Each of a quadcopter's four arms folds down on one of these, which makes 1,600 a year, and the same part must press the joint together with about 550 N so that friction slows the arm. From the near face of the 38 mm wide fork, it passes a 6 mm hole through a 12.15 mm cheek, a 13.7 mm slot holding the arm's 12 mm lug (4.2 mm eye) between two 0.8 mm bronze washers, and a far cheek with a 4 mm bronze bush; outside wait two nested disc springs of 4.2 mm bore, 1.06 mm high together, and an M4 lock nut 5 mm high. In flight another part locks the arm, so the lug must then hang free of the pin, out in the rain.

The spring force has to reach the lug without squeezing the fork's cheeks together. So the pin is stepped: a 5.96 mm neck slides through the near cheek and its end presses the first washer. The neck is 12.45 mm long, 0.3 mm more than the cheek, so the 7.5 mm head stands off and the cheek carries none of the force.

The shank is 3.96 mm, which runs in the bush and leaves 0.24 mm in the lug's eye, so a locked arm does not load it. The M4 thread starts 0.3 mm outside the far cheek, behind a 3 mm relief. There 550 N on 7.1 mm² gives 77 MPa.

Stainless 420 stands rain and hardens to 48 HRC against wear. The pin is turned, slotted for a screwdriver, hardened, and ground on neck and shank.

The model, in CadQuery:

```python
"""Hinge pin. Its step presses the near washer on the lug, and the lug on the far washer; springs and nut draw its M4 end.
z = 0 is the head's underside, 0.3 mm outside the fork's near face; the shank points to -z."""

import cadquery as cq

FORK_W = 38
PIVOT_D = 4
CHEEK_HOLE = 6
SLOT_W = 13.7
PIN_HEAD_D, PIN_HEAD_T, PIN_LIFT, PIN_SLOT = 7.5, 2, 0.3, (1.5, 1)


def turned(profile):
    """Revolves (diameter, place along the axis) about z."""
    return cq.Workplane("XZ").polyline([(d / 2, s) for d, s in profile]).close().revolve(360, (0, 0, 0), (0, 1, 0))


PIN_D, PIN_NECK_D, PIN_RELIEF_D = PIVOT_D - 0.04, CHEEK_HOLE - 0.04, 3
PIN_STEP = -PIN_LIFT - (FORK_W - SLOT_W) / 2
PIN_THREAD, PIN_L = -PIN_LIFT - FORK_W - 0.3, FORK_W + 7.5
PIN_RELIEF = PIN_THREAD + 1.5

pin = turned([(0, PIN_HEAD_T), (PIN_HEAD_D - 1, PIN_HEAD_T), (PIN_HEAD_D, PIN_HEAD_T - 0.5), (PIN_HEAD_D, 0), (PIN_NECK_D, 0), (PIN_NECK_D, PIN_STEP), (PIN_D, PIN_STEP), (PIN_D, PIN_RELIEF),
              (PIN_RELIEF_D, PIN_RELIEF), (PIN_RELIEF_D, PIN_THREAD), (PIVOT_D, PIN_THREAD), (PIVOT_D, 0.5 - PIN_L), (PIVOT_D - 1, -PIN_L), (0, -PIN_L)])
slot = cq.Workplane("XY", origin=(0, 0, PIN_HEAD_T - PIN_SLOT[1])).rect(2 * PIN_HEAD_D, PIN_SLOT[0]).extrude(PIN_SLOT[1])

result = pin.cut(slot)
```
